A servo motor drives a robot arm's first gear stage through this pinion, which sits in the motor's hollow shaft, 19 mm outside with a 10 mm bore 22 mm deep. Measured forward from the shaft's end, the mating wheel's teeth run from 8 to 22 mm; it has 95 teeth of module 0.8 at 25° pressure angle, shifted in by 0.3 module, on 45.2 mm centres, the ratio is to be 5.28 to 1, and the pinion must pass a 22 mm hole when the motor is fitted. The motor gives 3.2 Nm continuously and 9.6 Nm at peak, reversing at up to 5000 rpm in oil; under load the overhung shaft leans away by an estimated 0.03 mm across the teeth, backlash must be near 0.015 mm, and 900 are needed a year.

A ratio of 5.28 against 95 teeth means 18 teeth. At 9.6 Nm they carry 9.6/0.0072 = 1.3 kN, reversing, so the pinion is 16MnCr5: turned, hobbed, case-hardened and ground.

The profile is shifted out by 0.3 module to match the wheel, which also thickens the roots. The tips measure 16.5 mm and pass the 22 mm hole with nearly 3 mm all round.

The teeth are 16 mm long and overlap the wheel by 1 mm at each end. Because the shaft leans away, straight flanks would bear at one end only. Each flank therefore falls by 0.04 mm toward the motor. The far ends are chamfered 1 mm to slide into mesh.

The shank is 10.02 mm across and 20 mm long. Pressed into the bore, its 0.02 mm of interference gives about 150 MPa and holds some 50 Nm at a friction of 0.12, so no key is needed.

CAD program (build123d, mm):

```python
"""Motor pinion. Z runs forward along the motor's axis, and the end of the motor's shaft lies at z = 67."""

import math
from build123d import *

MODULE_1 = 0.8
PINION_1 = 18
PRESSURE_ANGLE, SHIFT = 25, 0.3  # the pinion's profile is shifted out by this share of a module, and the wheel's in
BACKLASH_1 = 0.015
PINION_1_TAPER = 0.04  # lead correction: the overhung motor pinion bends away under load, so each flank falls by this toward the motor
PINION_1_D = MODULE_1 * (PINION_1 + 2 + 2 * SHIFT)
PINION_1_Z = (74, 90)
TOOTH_CHAMFER = 1
PINION_SHANK = 10
PINION_SHANK_LONG = 20
PINION_NECK = 12
PINION_GRIP = 0.02
MOTOR_NOSE = 67


def polar(radius, angle):
    return radius * math.cos(math.radians(angle)), radius * math.sin(math.radians(angle))


def slope(angle):
    return math.tan(math.radians(angle))


def section(profile):
    """Half section of a turned piece from (diameter, z) points; a third number is the radius of the arc that ends there, positive anticlockwise."""
    with BuildSketch(Plane.XZ) as sketch:
        with BuildLine():
            for a, b in zip(profile, profile[1:] + profile[:1]):
                if len(b) > 2:
                    RadiusArc((a[0] / 2, a[1]), (b[0] / 2, b[1]), -b[2])
                else:
                    Line((a[0] / 2, a[1]), (b[0] / 2, b[1]))
        make_face()
    return sketch.sketch


def flank(module, count, tip_d, backlash, steps):
    """(radius, angle from the tooth's middle) along an involute flank, from the bottom of its working depth to the tip; the tooth is thinned by half of its mesh's backlash."""
    pitch_r, tip_r = module * count / 2, tip_d / 2
    base_r = pitch_r * math.cos(math.radians(PRESSURE_ANGLE))
    thick = (math.pi * module - backlash) / 2 + 2 * (tip_r - module - pitch_r) * slope(PRESSURE_ANGLE)
    start = thick / (2 * pitch_r) + slope(PRESSURE_ANGLE) - math.radians(PRESSURE_ANGLE)
    low, high = (math.tan(math.acos(base_r / r)) for r in (tip_r - 2 * module, tip_r))
    rolls = [low + (high - low) * k / steps for k in range(steps + 1)]
    return [(base_r * math.hypot(1, roll), math.degrees(start - roll + math.atan(roll))) for roll in rolls]


def teeth(module, count, tip_d, backlash, z):
    """Involute spur teeth; one lies on +X."""
    points, root_r, edges = flank(module, count, tip_d, backlash, 8), tip_d / 2 - 2.25 * module, []
    root = (root_r, points[0][1])
    for k in range(count):
        on = lambda point, side, step=0: polar(point[0], 360 * (k + step) / count + side * point[1])
        for side in (-1, 1):
            edges += [Edge.make_line(on(root, side), on(points[0], side)), Edge.make_spline([Vector(on(point, side)) for point in points])]
        edges += [Edge.make_three_point_arc(*(on(points[-1], side) for side in (-1, 0, 1))), Edge.make_line(on(root, 1), on(root, -1, 1))]
    return Pos(0, 0, z) * Face(Wire.combine(edges)[0])


def motor_pinion_profile():
    shank, start, (low, high) = PINION_SHANK + PINION_GRIP, MOTOR_NOSE - PINION_SHANK_LONG, PINION_1_Z
    return [(shank - 1, start), (shank, start + 1), (shank, MOTOR_NOSE), (PINION_NECK, MOTOR_NOSE), (PINION_NECK, low), (PINION_1_D, low),
            (PINION_1_D, high - TOOTH_CHAMFER), (PINION_1_D - 2 * TOOTH_CHAMFER, high)]


def tooth_ends(tip_d, z):
    """What the chamfer takes off the far ends of the teeth, away from the motor."""
    return section([(tip_d - 2 * TOOTH_CHAMFER, z), (tip_d + 2 * TOOTH_CHAMFER, z - 2 * TOOTH_CHAMFER), (tip_d + 2 * TOOTH_CHAMFER, z)])


profile = motor_pinion_profile()
module = MODULE_1
count = PINION_1
tip_d = PINION_1_D
backlash = BACKLASH_1
span = PINION_1_Z
taper = PINION_1_TAPER

core, (low, high) = tip_d - 5 * module, span
with BuildPart() as p:
    revolve(section([(0, profile[0][1]), *[(core if d >= tip_d - 2 * TOOTH_CHAMFER else d, z) for d, z in profile], (0, profile[-1][1])]), Axis.Z)
    if taper:
        loft([teeth(module, count, tip_d, backlash + 4 * taper, low), teeth(module, count, tip_d, backlash, high)], ruled=True)
    else:
        extrude(teeth(module, count, tip_d, backlash, low), high - low, dir=(0, 0, 1))
    revolve(tooth_ends(tip_d, high), Axis.Z, mode=Mode.SUBTRACT)

result = p.part
```
